A bare rectangular column carries the screen of a training cabinet. The styling asks for a trim collar on it above the working surface, with a rounded tongue that hangs down in front.
- Column: 63.5 wide, 38.1 mm deep, corners 4 mm, powder-coated.
- Datum: an M5 rivet nut, flush in the middle of the column's rear face. It is the only fixing.
- Keep within 59 mm above and 100 mm below the nut; a cable outlet and an inspection hole lie beyond.
- It slides on from the column's open top, before the screen is mounted.
- It carries no load beyond a passing hand.
- 150 a year.

Trim with no load should cost no tool, so I print it in dark PETG. The walls are 2.4 mm.

The inside is 64.1 x 38.7 mm, 0.6 mm over the column each way. That lets it slide down the coated tube without scraping. One M5 screw at the rear, halfway up its 68 mm, draws it against the column.

The tongue is half an ellipse, 57.5 mm wide, and hangs 26 mm below the front wall. This shape sets the print direction. Standing upright, the part would start on the tip of the tongue, with the whole ring hanging in the air. Printed upside down, the ring stands on the bed and the tongue grows from it, narrowing as it rises, so it needs no support.

The part in build123d (millimetres):

```python
"""Column sleeve, upright as fitted. The origin is the middle of the ring at its lower edge, 34 below the rivet nut; +Y is the rear. SLEEVE_Z holds heights above the floor."""

from build123d import *

DOWN = (Align.CENTER, Align.CENTER, Align.MAX)
CLEAR = {2: 2.4, 2.5: 2.9, 3: 3.4, 4: 4.5, 5: 5.5, 6: 6.6, 8: 9}  # ISO 273, medium
COLUMN = (63.5, 38.1)
SLEEVE_Z, SLEEVE_WALL, SLEEVE_APRON = (1002, 1070), 2.4, 26


def facing(origin, z, x=None):
    """A place whose Z points along z."""
    return Plane(origin=origin, z_dir=z, x_dir=x).location


def bore(d, depth):
    Cylinder(d / 2, depth, align=DOWN, mode=Mode.SUBTRACT)


with BuildPart() as sleeve:
    with BuildSketch():
        RectangleRounded(COLUMN[0] + 0.6 + 2 * SLEEVE_WALL, COLUMN[1] + 0.6 + 2 * SLEEVE_WALL, 3 + SLEEVE_WALL)
        RectangleRounded(COLUMN[0] + 0.6, COLUMN[1] + 0.6, 3, mode=Mode.SUBTRACT)
    extrude(amount=SLEEVE_Z[1] - SLEEVE_Z[0])
    with BuildSketch(Plane.XZ.offset(COLUMN[1] / 2 + 0.3)):
        Ellipse(COLUMN[0] / 2 - 3, SLEEVE_APRON)
    extrude(amount=SLEEVE_WALL)
    with Locations(facing((0, COLUMN[1], (SLEEVE_Z[1] - SLEEVE_Z[0]) / 2), (0, 1, 0))):
        bore(CLEAR[5], COLUMN[1])

result = sleeve.part
```
